A small toy robot runs on two of these, each driven directly by a gearmotor. Datum: the wheel's middle plane on its axis.

- The motor's D-shaft is 3 mm across and 2.5 over the flat. It starts at the gearbox face, 7.9 inboard, and ends 1.4 outboard of the datum.
- The body's side wall is 5.5 inboard.
- A soft tyre, 42 outside and 9 wide, goes on the wheel. Its free bore is 33.9, with a groove round the middle 0.7 deep, 2 wide at the bottom and 3.2 at the mouth.
- Torque reaches 64 mN m at stall. In a compression test one wheel may carry 90 N.
- No fastener may show, and no glue is used.
- Used indoors by children; 40,000 a year.

With no screw and no glue, the wheel has to hold by its bore. This is a blind D, 6.2 mm deep, whose floor meets the shaft's end and so sets the wheel's place. It is 0.1 mm loose on the round, and five small ribs crush on the shaft and press the flats together.

The wheel is moulded in ABS. The hub is cored out from behind, which leaves a 5.8 mm boss round the bore inside a thin outer ring, so no thick lump sinks. Three spokes, 3.8 mm thick, widen from 3.2 to 6.4 mm toward the rim. A spoke that stands straight under the axle sees about 90 / 11.9 = 8 MPa; with the load between two spokes the rim bends as well, which the compression test must show.

The rim is 34.6 mm across, so the tyre is stretched by 2%, and a 0.7 mm ridge fills its groove. The mould parts in the middle plane and the gate sits on the ridge, where the tyre hides it.

The model, in CadQuery:

```python
"""Wheel. The origin lies in the middle plane; z points away from the body."""

import math
import cadquery as cq

DRAFT = 1
ROOT_R = 0.5
TRACK = 103
RIM_D, RIM_BORE, RIM_W, RIM_EDGE_R = 34.6, 28.4, 8.5, 0.4
RIDGE_H, RIDGE_W = 0.7, 2  # keeps the tyre on the rim
HUB_D, HUB_FACE, HUB_BACK = 10.4, 4.1, -4.8  # from the wheel's middle plane
HUB_BOSS_D, HUB_RELIEF_D, HUB_CAP = 5.8, 8, 2  # the hub is cored out from behind
BORE_PLAY, CRUSH_RIBS, CRUSH = 0.1, 5, 0.2  # the bore is loose, and its ribs are tight on the shaft
SPOKES, SPOKE_T, SPOKE_ROOT_W, SPOKE_TIP_W, SPOKE_EDGE_R = 3, 3.8, 3.2, 6.4, 0.6
SHAFT_D, SHAFT_FLAT, SHAFT_L = 3, 2.5, 9.3
MOTOR_FACE_Y = 43.6


def tan(angle):
    return math.tan(math.radians(angle))


def d_section(play=0):
    """The gearmotor's 3 mm D-shaft; with play, a bore for it."""
    r, flat = (SHAFT_D + play) / 2, SHAFT_FLAT - SHAFT_D / 2
    y = math.sqrt(r**2 - flat**2)
    return cq.Workplane("XY").moveTo(flat, -y).lineTo(flat, y).threePointArc((-r, 0), (flat, -y)).close()


def wheel_bore(depth):
    """Sharp ribs round the bore crush on the shaft and press the flats together."""
    bore = d_section(BORE_PLAY).extrude(depth)
    tip = (SHAFT_D - CRUSH) / 2
    rib = cq.Workplane("XY").polyline([(tip, 0), (tip + 0.4, -0.4), (tip + 0.4, 0.4)]).close().extrude(depth)
    for i in range(CRUSH_RIBS):
        bore = bore.cut(rib.rotate((0, 0, 0), (0, 0, 1), 60 + i * 300 / CRUSH_RIBS))
    return bore


def is_spoke_joint(edge):
    """Edges where a spoke meets the hub or the rim."""
    c = edge.Center()
    r = math.hypot(c.x, c.y)
    return 0.1 < abs(c.z) < SPOKE_T / 2 + 0.1 and (abs(r - HUB_D / 2) < 0.3 or abs(r - RIM_BORE / 2) < 0.3)


half, lean, seat = RIM_W / 2, RIM_W / 2 * tan(DRAFT), RIM_D / 2

side = [(RIM_BORE / 2, half), (seat, half), (seat + lean, RIDGE_W / 2 + 0.3), (seat + RIDGE_H, RIDGE_W / 2)]
inner = (RIM_BORE / 2 - lean, 0)
rim_section = (
    cq.Sketch()
    .polygon([inner, *[(r, -z) for r, z in side], (seat + RIDGE_H + lean, 0), *side[::-1], inner])
    .vertices(">Y or <Y")
    .fillet(RIM_EDGE_R)
    .reset()
)
rim = cq.Workplane("XZ").placeSketch(rim_section).revolve(360, (0, 0, 0), (0, 1, 0))

boss, relief, cap, back = HUB_BOSS_D / 2, HUB_RELIEF_D / 2, HUB_FACE - HUB_CAP, -half
hub_section = (
    cq.Sketch()
    .polygon([
        (0, HUB_BACK), (boss - lean, HUB_BACK), (boss, cap), (relief, cap), (relief + lean, back),
        (HUB_D / 2, back), (HUB_D / 2 + lean, 0), (HUB_D / 2, HUB_FACE), (0, HUB_FACE), (0, HUB_BACK),
    ])
    .vertices(cq.selectors.NearestToPointSelector((HUB_D / 2, HUB_FACE, 0)))
    .fillet(RIM_EDGE_R)
    .reset()
    .vertices(cq.selectors.BoxSelector((0, cap - 0.1, -1), (HUB_D, cap + 0.1, 1)))
    .fillet(ROOT_R)
    .reset()
)
hub = cq.Workplane("XZ").placeSketch(hub_section).revolve(360, (0, 0, 0), (0, 1, 0))

root, tip = HUB_D / 2 - 0.8, RIM_BORE / 2 + 0.4
spoke = (
    cq.Workplane("XY")
    .polyline([(root, -SPOKE_ROOT_W / 2), (tip, -SPOKE_TIP_W / 2), (tip, SPOKE_TIP_W / 2), (root, SPOKE_ROOT_W / 2)])
    .close()
    .extrude(SPOKE_T / 2, both=True, taper=DRAFT)
    .edges()
    .filter(lambda e: abs(e.Center().z) > SPOKE_T / 2 - 0.1 and e.Length() > SPOKE_TIP_W + 1)
    .fillet(SPOKE_EDGE_R)
)

wheel = rim.union(hub)
for i in range(SPOKES):
    wheel = wheel.union(spoke.rotate((0, 0, 0), (0, 0, 1), i * 360 / SPOKES))
wheel = wheel.edges().filter(is_spoke_joint).fillet(ROOT_R)

depth = MOTOR_FACE_Y + SHAFT_L - TRACK / 2 - HUB_BACK
wheel = wheel.cut(wheel_bore(depth).translate((0, 0, HUB_BACK)))
lead_in = cq.Solid.makeCone(SHAFT_D / 2 + 0.3, SHAFT_D / 2 - 0.6, 0.9, pnt=cq.Vector(0, 0, HUB_BACK))

result = wheel.cut(cq.Workplane(obj=lead_in))
```
